The hollow foot of a robot arm is open underneath, and this part closes it so that chips and fingers stay away from the cables inside.

- The opening is 340 mm in diameter. Round it lies a flat ledge in a recess of 390 mm diameter.
- The ledge has six M6 threads, 9 mm deep, evenly spaced on a 362 mm circle.
- The ledge lies 8 mm above the floor. Nothing may touch the floor, fasteners included.
- Cables may rest on the part with up to 50 N.
- It needs no seal, as the cables are sealed themselves.
- Splashed coolant collects on the floor.
- 1,500 a year.

A flat cover with a few holes is laser cut from sheet; a press tool for a 386 mm disc would be large for 1,500 a year.

The disc is 386 mm across, which leaves 2 mm all round in the recess, so it drops in without fitting. Six 6.6 mm holes take the M6 screws.

Height decides the thickness. 3 mm of sheet and a 3.3 mm button head use 6.3 of the 8 mm, so 1.7 mm stays free over the floor. Under 50 N in the middle, 3 mm steel sags about 0.2 mm, well inside that gap.

Mild steel S235 is enough at this load. It is zinc plated against the coolant on the floor.

CAD program (FreeCAD, mm):

```python
"""Bottom plate. z = 0 is its underside, 5 mm above the floor."""

import FreeCAD as App
import Part
from FreeCAD import Vector
import math


def polar(radius, angle, at=(0, 0)):
    return at[0] + radius * math.cos(math.radians(angle)), at[1] + radius * math.sin(math.radians(angle))


def circle_of(count, pcd, start=0):
    return [polar(pcd / 2, start + k * 360 / count) for k in range(count)]


BOTTOM_SCREWS = circle_of(6, 362, 30)

thickness = 3
plate = Part.makeCylinder(193, thickness)
holes = [Part.makeCylinder(6.6 / 2, thickness + 2, Vector(x, y, -1)) for x, y in BOTTOM_SCREWS]

result = plate.cut(holes)
Part.show(result)
```
